Forty robots a year each need one seal to keep rain and mud out of a battery opening that crews open in the field. The opening is 118 × 72 mm with 6 mm corners, and round it runs a rebate 4 mm wide and 2 mm deep. A flat metal hatch seats on the surface around the rebate, may bow outward by 0.2 mm between its two screws, and carries the seal away with it when opened. Inside the opening's edge there are 4 mm free before the battery's handle.

The hatch closes metal to metal, so the rebate alone sets the squeeze. I cut the ring from 3 mm closed-cell EPDM foam; in the 2 mm rebate it is pressed by a third. A bow of 0.2 mm still leaves 0.8 mm of that squeeze. Closed cells keep water from soaking through.

The outer edge stays 0.2 mm inside the rebate's wall, so the ring drops in without being pinched under the hatch. The inner edge reaches 1 mm into the opening, which makes the ring 4.8 mm wide and gives more area to glue to the hatch.

That makes it 125.6 × 79.6 mm outside and 116 × 70 mm inside. A laser cuts it from sheet in one piece, with no joint at a corner and no die to pay for.

The part in CadQuery (millimetres):

```python
"""Hatch gasket."""

import cadquery as cq

BATTERY = (250, 116, 70)
BATTERY_R = 5
HATCH_OPENING = [side + 2 for side in BATTERY[1:]]
HATCH_LAND = 4
HATCH_FOAM = 3


def hatch_opening(by):
    length, width = HATCH_OPENING
    return (
        cq.Workplane("XY", origin=(0, 0, -HATCH_FOAM))
        .rect(length + 2 * by, width + 2 * by)
        .extrude(HATCH_FOAM)
        .edges("|Z")
        .fillet(BATTERY_R + 1 + by)
    )


gasket = hatch_opening(HATCH_LAND - 0.2).cut(hatch_opening(-1))

result = gasket
```
